- A pin that stands out from a cast lug and carries the end of a robot's levelling rod or balancer.
- Datum: the lug's face, z outward.
- Lug: 44 mm thick or more, bored 50 for at least 43 mm, with a 1 mm chamfer at the mouth. An M8 thread enters the bore from the side at z = -21.
- Rod end: spherical roller bearing, bore 50, width 23, centred at z = 30.
- A seal lip of 60 mm bore runs between the lug and the bearing, from z = 9 to 17.
- Outside the bearing: a 14.5 mm spacer, then an M50 × 1.5 lock nut 11 mm high, set with locking liquid. A cap closes the end at z = 70.
- Worst load: 35 kN across the bearing, from changing directions.
- It must not work loose in years of swinging.
- Five in each robot: 750 a year.

This is a cantilever, so the lug's face decides the size: 35 kN × 30 mm = 1.05 kN m, which bends a 50 mm section with 86 MPa. 42CrMo4, quenched and tempered, leaves room for load that changes direction, but only with a rounded root. In sharp corners at the ends of the collar cracks would start, and no grinding wheel reaches into them. So each has a radius of 0.8 mm, which clears the lug's chamfer and the bearing's corner. At the root the 86 MPa peaks about 2.4 times higher, at 206 MPa; the ground steel endures some 300.

The root is 50.05 mm over its full 42 mm in the lug, a press fit. A groove 8.5 mm wide and 46 mm across lies at z = -21, where a set screw from the M8 thread can drop in. It holds the pin even if the press fit slackens. The lug has taken up little of the bending before the groove: at the edge nearer the face some 0.88 kN m is left, which bends the 46 mm section with 92 MPa. Sharp corners would start cracks here too, so both have a radius of 1 mm, which leaves room for the set screw's 5.5 mm point. The 92 MPa peaks about 2.4 times higher, at 221 MPa; the turned steel endures some 270.

Next comes a 60 mm collar up to z = 18.5. It stops the pin at the lug, gives the seal its running surface and backs the bearing's inner ring. The outer end is 50 mm for bearing, spacer and nut. It stops at z = 69, 2 mm beyond the nut and 1 mm inside the cap.

The pin is turned, threaded and grooved from bar, then ground on its seats.

The part in CadQuery (millimetres):

```python
"""Rod pin."""

import cadquery as cq

LEAD = 1  # lead-in chamfers
EYE_BORE = 50
EYE_BEARING_W = 23
EYE_Z = 30  # from a lug's face to the middle of the eye on its pin
LUG_T = 42  # the pin's length in the lug
PIN_GROOVE = (46, 8.5, 1)  # diameter, width, radius in its corners
EYE_FROM = EYE_Z - EYE_BEARING_W / 2
EYE_COLLAR, EYE_END = 60, 69
COLLAR_ROOT = 0.8  # radius at both ends of the collar; clears the lug's chamfer and the bearing's corner

lug_r, collar_r, eye_r = (EYE_BORE + 0.05) / 2, EYE_COLLAR / 2, EYE_BORE / 2
d, width, corner = PIN_GROOVE
low, high = -(LUG_T + width) / 2, (width - LUG_T) / 2

result = (
    cq.Workplane("XZ")
    .moveTo(0, -LUG_T)
    .lineTo(lug_r - LEAD, -LUG_T)
    .line(LEAD, LEAD)
    .lineTo(lug_r, low)
    .lineTo(d / 2 + corner, low)
    .tangentArcPoint((-corner, corner))
    .lineTo(d / 2, high - corner)
    .tangentArcPoint((corner, corner))
    .lineTo(lug_r, high)
    .lineTo(lug_r, -COLLAR_ROOT)
    .tangentArcPoint((COLLAR_ROOT, COLLAR_ROOT))
    .lineTo(collar_r - LEAD, 0)
    .line(LEAD, LEAD)
    .lineTo(collar_r, EYE_FROM - LEAD)
    .line(-LEAD, LEAD)
    .lineTo(eye_r + COLLAR_ROOT, EYE_FROM)
    .tangentArcPoint((-COLLAR_ROOT, COLLAR_ROOT))
    .lineTo(eye_r, EYE_END - LEAD)
    .line(-LEAD, LEAD)
    .lineTo(0, EYE_END)
    .close()
    .revolve(360, (0, 0, 0), (0, 1, 0))
)
```
